A toy rover's aerial stands in a tube on the deck. This request is for the tube, 100,000 a year. Heights are in mm from the seat it stands on.

- The seat is a round recess in a deck boss, 9.2 across and 0.5 deep.
- The aerial drops in from above and holds the tube down. Its collar, 6.2 across and 1 high, must rest at 13.0.
- Below the collar the aerial has two legs, 4.7 wide over their barbs and 2.4 thick. They pass down the tube and catch under the deck.
- The collar should be hidden from the side.
- The aerial goes in with a thumb push of up to 30 N.
- Sun and 60 °C.

The tube only has to set the collar's height and hide it, so it is a plain ABS moulding cored from both ends.

The outside is 9 mm at the foot, which drops into the 9.2 mm recess, and it narrows upward by 0.7° to leave the mould. The wall is about 1.1 mm.

Inside, a 1.2 mm web has its top at 13.0 mm. Its hole is 5.4 mm across. The barbed legs, 5.3 mm over their corners, just pass, while the 6.2 mm collar rests on a ledge of 0.4 mm all round. Above the web a 6.6 mm recess takes the collar. The tube goes on to 15.3 mm, so the 1 mm collar lies 1.3 mm below the rim.

A push of 30 N on about 27 mm² of wall is 1 MPa. The top edge is rounded by 0.3 mm for the fingers.

CAD program (FreeCAD, mm):

```python
"""Aerial sleeve."""

import math
import FreeCAD as App
import Part
from FreeCAD import Vector

WALL = 1.2
DRAFT = 0.7
SLEEVE_D = 9
SLEEVE_H = 15.3
SLEEVE_WEB = 13
AERIAL_COLLAR = 6.2


def drafted_disc(d, height, taper):
    """A disc of diameter d raised from z = 0; it narrows toward the top by taper degrees."""
    inset = height * math.tan(math.radians(taper))
    return Part.makeCone(d / 2, d / 2 - inset, height)


def make_aerial_sleeve():
    sleeve = drafted_disc(SLEEVE_D, SLEEVE_H, DRAFT)
    top_edges = [e for e in sleeve.Edges if e.CenterOfMass.z > SLEEVE_H - 0.01]
    sleeve = sleeve.makeFillet(0.3, top_edges)
    sleeve = sleeve.cut(drafted_disc(SLEEVE_D - 2.2, SLEEVE_WEB - WALL, DRAFT))
    sleeve = sleeve.cut(Part.makeCylinder((SLEEVE_D - 2.4) / 2, SLEEVE_H - SLEEVE_WEB, Vector(0, 0, SLEEVE_WEB)))
    sleeve = sleeve.cut(Part.makeCylinder((AERIAL_COLLAR - 0.8) / 2, SLEEVE_H))
    return sleeve.removeSplitter()


result = make_aerial_sleeve()
Part.show(result)
```
